This spring throws open the lid of a hand-held pet hair roller when a latch lets go.

Requirements, measured from the axis of the stub that carries it:
- The stub is 3.2 mm in diameter and 8 mm long, with a knuckle at its root and open space beyond its tip.
- The lid's hinge lies parallel, 4.5 mm toward the cloth. The lid swings 99 degrees.
- With the lid shut, the spring may bear on the lid about 15 mm up and 8 mm rearward, and on a shallow recess in the body about 7 mm up and 4 mm rearward.
- The lid's weight needs up to 9 N mm. Allow about twice that when shut, and some push at the open stop.
- The tool is rinsed with water.
- 300,000 a year.

Turning a lid about a hinge calls for a torsion spring, and rinsing for stainless spring wire.

The wire is 0.6 mm, on a mean diameter of 4.3 mm. The 3.7 mm bore leaves 0.5 mm over the stub. About 12.6 turns at 0.65 mm pitch take some 8.8 mm, so the last two turns hang past the stub's tip, where there is room.

Wound 150 degrees with the lid shut, it gives E d⁴ θ / (64 D N) = 193,000 × 0.13 × 2.62 / (64 × 4.3 × 12.6) = 19 N mm at the coil. The leg's tip presses on the lid with a lever of 17 mm about the coil but 20.7 mm about the hinge, so the lid gets 19 × 20.7 / 17 = 23 N mm, about two and a half times its weight. As the hinge lies off the coil's axis, the leg turns about 125 degrees while the lid swings 99. That leaves 25 degrees of winding, or 19 × 25 / 150 = 3 N mm, as the push at the stop. Nominal bending stress is 32 M / πd³ = 900 MPa.

Both legs are straight, which keeps the winding simple: 17 mm to reach the lid and 7.5 mm to the recess.

The part in CadQuery (millimetres):

```python
"""Lid spring, drawn as it sits with the lid shut, wound 150 degrees; free, it has about 12.1 turns.

The stub's axis is z. The brief's "up" lies 34.7 degrees from -y toward +x.
"""

import math

import cadquery as cq

LID_WIRE = 0.6
LID_COIL_R = 2.15
LID_PITCH = 0.65
LID_COILS = 12
LID_LEG, LID_LEG_ANGLE, BODY_LEG, BODY_LEG_ANGLE = 17, 34.7, 7.5, 14.3
LID_TURNS = LID_COILS + (180 + LID_LEG_ANGLE - BODY_LEG_ANGLE) / 360


def lid_spring_path():
    """The leg on the lid, coil about z, and the leg on the body."""
    lid_leg = cq.Edge.makeLine(
        cq.Vector(LID_COIL_R, -LID_LEG, 0), cq.Vector(LID_COIL_R, 0, 0)
    )
    coil = cq.Wire.makeHelix(LID_PITCH, LID_PITCH * LID_TURNS, LID_COIL_R)
    angle = math.radians(360 * LID_TURNS + 90)
    end = coil.endPoint()
    body_leg = cq.Edge.makeLine(
        end, end + cq.Vector(math.cos(angle), math.sin(angle), 0) * BODY_LEG
    )
    return cq.Wire.combine([lid_leg, coil, body_leg], 1e-6)[0]


path = lid_spring_path()
wire = LID_WIRE

result = (
    cq.Workplane("ZX", origin=(LID_COIL_R, -LID_LEG, 0))
    .circle(wire / 2)
    .sweep(path, transition="transformed")
)
```
